Air tubes and a cable for a gripper run through the middle of a robot's forearm, past two motors. This part walls them off. All depths are measured inwards from the forearm's front face.

- It slides in from the front, before the motors go in and while the opening in the forearm's side is still uncovered. The front bore is 55.4 mm in diameter. Metal surrounds it only down to 38 mm; behind that lies the motors' room. The nose slants, so on one side the metal reaches from 31 to 43.5 mm.
- At the far end is a bore of 55.05 mm, beginning at 396 mm. A pipe with a 50 mm bore ends inside it, at 412 mm. The way must carry on from there without a step.
- A 36 mm corrugated conduit slides and turns inside, at times over the whole length.
- A rubber bush, 50.6 mm outside and 10 mm long, is pressed into the front end to guide the conduit.
- No load but the conduit's rubbing. It moves with the arm, so weight counts.
- 2,000 a year.

It is a tube of 50 mm bore and 55 mm outside, which continues the pipe's bore. The 2.5 mm wall is ample for a part that only guides a conduit.

Drawn 6061-T6 tube comes close to this shape, so the lathe only faces and chamfers it and turns one end. In aluminium the 382 mm length weighs about 0.43 kg; steel would weigh nearly three times as much.

The far end has to find a 55.05 mm bore, deep inside and out of sight. Its first 20 mm are turned to 54.9 mm, with a short taper behind, so it enters with 0.15 mm of play. When it gets there, only 24 mm of the tube's other end is still held in the front bore, so it can hang some 6 mm off line. It is steered in by hand through the opening in the forearm's side.

It butts against the pipe at 412 mm and ends 30 mm inside the front face. That leaves only 8 mm of it within the front bore's metal, and up to 12.5 mm on the slanted side. There retaining compound fills the 0.4 mm of play and holds it. It must be a gap-filling grade, used with its activator, since common grades stop at about 0.25 mm. Even at 1 N/mm² the 8 mm hold π × 55 × 8 × 1 = 1,400 N, far more than the conduit's rubbing. The plain bore at the front takes the bush with a 0.6 mm squeeze.

The model, in OpenSCAD:

```openscad
// Forearm liner. z runs along the forearm toward its front face, which lies at z = 650; a depth in the brief is 650 - z.

$fn = 180;

LEAD = 0.5; // lead-in chamfer of seats and shaft ends

PASSAGE = 50; // the clear way for tool lines
PIPE = 55;
PIPE_END = 238;
LINER_END = 620;
LINER_SPIGOT = 20;

// (diameter, z)
LINER = [
    [PASSAGE, PIPE_END + LEAD],
    [PASSAGE + 2 * LEAD, PIPE_END],
    [PIPE - 0.1 - 2 * LEAD, PIPE_END],
    [PIPE - 0.1, PIPE_END + LEAD],
    [PIPE - 0.1, PIPE_END + LINER_SPIGOT],
    [PIPE, PIPE_END + LINER_SPIGOT + 2],
    [PIPE, LINER_END - LEAD],
    [PIPE - 2 * LEAD, LINER_END],
    [PASSAGE + 2 * LEAD, LINER_END],
    [PASSAGE, LINER_END - LEAD]
];

// A round piece from its profile of (diameter, z).
module turned(profile) {
    rotate_extrude()
        polygon([for (p = profile) [p[0] / 2, p[1]]]);
}

turned(LINER);
```
